A petrol tank, 110 mm wide, 195 long and 1.9 kg when full, needs a floor that also closes the landing-gear box below it. The floor fits between two 6 mm bulkheads 227 mm apart, with tab slots 20.25 mm wide and 36 mm either side of the centreline; measured from the front bulkhead, two 4 mm webs, centred 62 mm out, push 20 mm tabs up into it at 32, 132 and 206 mm, and 20 mm straps hold the tank at 72 and 180 mm, where it rests on pads 40 mm wide and 25 mm long. A hard landing presses the tank down with about 120 N and pulls the floor lengthwise with 1.3 kN; fuel may spill, and 60 are made a year.

The lengthwise pull and the straps shape this floor. I cut it by laser from 4 mm birch plywood, 140 x 227 mm, and varnish it against petrol.

A 60 x 60 mm window saves weight between the two pads and stays 11.5 mm clear of them. Beside it, less the webs' slots, 71.5 x 4 mm of wood remains, so 1.3 kN gives about 4.5 MPa.

The strap slots lie 56 mm out, so that the straps run straight down the tank's sides. That is close to the webs' slots at 62 mm, but the two sets are staggered along the floor and at least 4.9 mm of wood remains between them lengthwise. Two tabs at each end enter the bulkheads and carry the tank's load; the lengthwise pull comes in through the webs' bond.

CAD program (CadQuery, mm):

```python
"""Tank floor. y runs aft; the front bulkhead's rear face, from which the brief measures, lies at y = -12."""

import cadquery as cq

PLAY = 0.25
PLY = 4
THICK_PLY = 6
FRONT_FRAME_Y = -18
REAR_FRAME_Y = 215
TAB = 20
NARROW_TAB = 36
GEAR_WEB_X, GEAR_WEB_TABS = 62, (20, 120, 194)
STRAP = (20, 1)
TANK = (110, 195, 110)
TANK_Y = 114
TANK_STRAPS = (60, 168)


def both_sides(x, ys):
    return [(side * x, y) for side in (1, -1) for y in ys]


def cutter(points, width, length, radius):
    """Round-cornered blocks at these points, to cut through the plate."""
    return (
        cq.Workplane("XY")
        .pushPoints(points)
        .box(width, length, 2 * PLY)
        .edges("|Z")
        .fillet(radius)
    )


front, rear = FRONT_FRAME_Y + THICK_PLY, REAR_FRAME_Y

result = (
    cq.Workplane("XY", origin=(0, front, 0))
    .box(140, rear - front, PLY, centered=(True, False, True))
    .union(
        cq.Workplane("XY")
        .pushPoints(both_sides(NARROW_TAB, (front, rear)))
        .box(TAB, 2 * THICK_PLY, PLY)
    )
    .cut(cutter([(0, TANK_Y)], 60, 60, 10))
    .cut(cutter(both_sides(TANK[0] / 2 + 1, TANK_STRAPS), 3, STRAP[0] + 2, 1))
    .cut(cutter(both_sides(GEAR_WEB_X, GEAR_WEB_TABS), PLY + PLAY, TAB + PLAY, 0.2))
)
```
